Each side door of a dicing saw weighs about 7 kg and has no hinges: two pegs on its inner face stand in the frame and carry it, while latches hold it higher up. The pegs enter 13 mm holes, 420 mm apart, in a hollow rail with a 3 mm wall, whose outer face lies 18.5 mm from the door's inner face. One person hangs the door and pulls it off again, straight sideways and without seeing the holes, and 480 pegs are needed a year.

Half the door is 34 N, carried about 20 mm out from its sheet. On a 12 mm peg that is 0.7 N m and 4 N/mm², so strength leaves the size free. I choose 12 mm because it has 0.5 mm all round in the 13 mm hole, enough for paint and for two pegs welded slightly out of pitch.

The peg is 28 mm long. Of that, 18.5 mm bridges the gap and 9.5 mm enters the rail, well past its 3 mm wall, yet the door is free after a pull of less than 10 mm.

Whoever hangs the door works blind. A 2 mm chamfer brings the tip down to 8 mm, so it finds the hole even when it is 2.5 mm off.

It is turned from S235 bar, which welds readily to the door's sheet. The end that is welded stays plain and square.

CAD program (FreeCAD, mm):

```python
"""Door peg."""

import FreeCAD as App
import Part
from FreeCAD import Vector

PEG_D = 12
PEG_L = 28
PEG_LEAD = 2

peg = Part.makeCylinder(PEG_D / 2, PEG_L)
top_edges = [e for e in peg.Edges if abs(e.CenterOfMass.z - PEG_L) < 1e-6]
peg = peg.makeChamfer(PEG_LEAD, top_edges)

result = peg
Part.show(result)
```
